Design the shaft that carries a gearbox's last gear and the customer's hub. Heights are from its inner end.

- Two ball bearings, 8 mm bore and 5 mm wide, at 0 to 5 mm and 27.45 to 32.45 mm. They are pressed on and locate the shaft endwise.
- Gear: 5 mm wide, from 21.9 mm up, pushed on from the outer end. Its bore is 10 mm with a flat 4.2 mm from the centre.
- The shaft leaves the gearbox at 33.9 mm through a 9 mm hole.
- Hub: 8 mm bore, 12 mm long, set screw on a flat, 7 mm over the flat.
- Loads: 50 N sideways at 42 mm; torque 0.49 N m, and 2.6 N m in a short stall.
- 200,000 a year, for dry rooms.

I turn it from C45 bar, mill the flats and grind the journals. A 10.02 mm body between the bearings gives both a shoulder, so no rings or clips are needed.

The journals are 8.005 mm for a press fit, while the outer end is 7.99 mm. The upper bearing therefore slides along it freely and grips only at its seat, and the hub goes on by hand.

The gear's flat starts at 21.9 mm. Below that the body stays round, and the step left there stops the gear. The hub's flat is on the same side, 13 mm long, on a shaft 48.5 mm long that stands 14.6 mm out of the box.

The D-section is the weakest in torsion. Even the 7 mm circle inside it sees only 2,600 x 16/(π x 7³) = 39 MPa in a stall. Chamfers of 0.4 mm lead bearings and hub on.

The part in build123d (millimetres):

```python
"""Output shaft."""

from build123d import *

UP = (Align.CENTER, Align.CENTER, Align.MIN)
CUT = Mode.SUBTRACT
END_PLAY = 0.3
WHEEL_W = 5
WHEEL_L = 6.6
IDLER_W = 10.6
OUT_W = 5
BOX_H = 25
BOX_Z = 6
FLOOR = 2
COVER_T = 1.5
DOME_H = 4.4
OUT_BEARING = (8, 16, 5)
SHAFT_PLAY = 0.15
RELIEF_H = 0.3
SHAFT_D = 7.99
SHAFT_OUT = 14.6
SHAFT_FLAT = 7
FLAT_L = 13
SHAFT_CHAMFER = 0.4
OUT_JOURNAL_D = 8.005  # k5
BODY_D = 10.02
KEY_FLAT = 4.2
MOTOR_D = 31
LIP = 1
AXIS_Z, SEAM_Z, FLOOR_Z = MOTOR_D / 2, BOX_Z + BOX_H, BOX_Z + FLOOR
WHEEL_Z = AXIS_Z - WHEEL_W / 2
IDLER_Z = WHEEL_Z + WHEEL_L
OUT_GEAR_Z = IDLER_Z + IDLER_W - OUT_W - END_PLAY
DOME_TOP = COVER_T + DOME_H
POCKET_H = DOME_TOP - LIP - RELIEF_H
BEARING_Z = [FLOOR_Z - OUT_BEARING[2], SEAM_Z + POCKET_H - SHAFT_PLAY - OUT_BEARING[2]]
SHAFT_L = SEAM_Z + DOME_TOP + SHAFT_OUT - BEARING_Z[0]
SHOULDERS = [OUT_BEARING[2], BEARING_Z[1] - BEARING_Z[0]]
JOURNALS = [(SHAFT_CHAMFER, SHOULDERS[0]), (SHOULDERS[1], SHOULDERS[1] + OUT_BEARING[2])]
FLATS = [(SHAFT_FLAT - SHAFT_D / 2, SHAFT_L - FLAT_L), (KEY_FLAT, OUT_GEAR_Z - BEARING_Z[0])]  # D-shaft 8 x 7 for the user's hub; flat and stop of the output gear

with BuildPart() as shaft:
    Cylinder(SHAFT_D / 2, SHAFT_L, align=UP)
    chamfer(shaft.edges().filter_by(GeomType.CIRCLE), SHAFT_CHAMFER)
    with Locations((0, 0, SHOULDERS[0])):
        Cylinder(BODY_D / 2, SHOULDERS[1] - SHOULDERS[0], align=UP)
    chamfer(shaft.edges().filter_by(GeomType.CIRCLE).group_by(SortBy.RADIUS)[-1], SHAFT_CHAMFER / 2)
    for start, end in JOURNALS:
        with Locations((0, 0, start)):
            Cylinder(OUT_JOURNAL_D / 2, end - start, align=UP)
    with Locations([(x, 0, z) for x, z in FLATS]):
        Box(BODY_D, BODY_D, SHAFT_L, align=(Align.MIN, Align.CENTER, Align.MIN), mode=CUT)

result = shaft.part
```
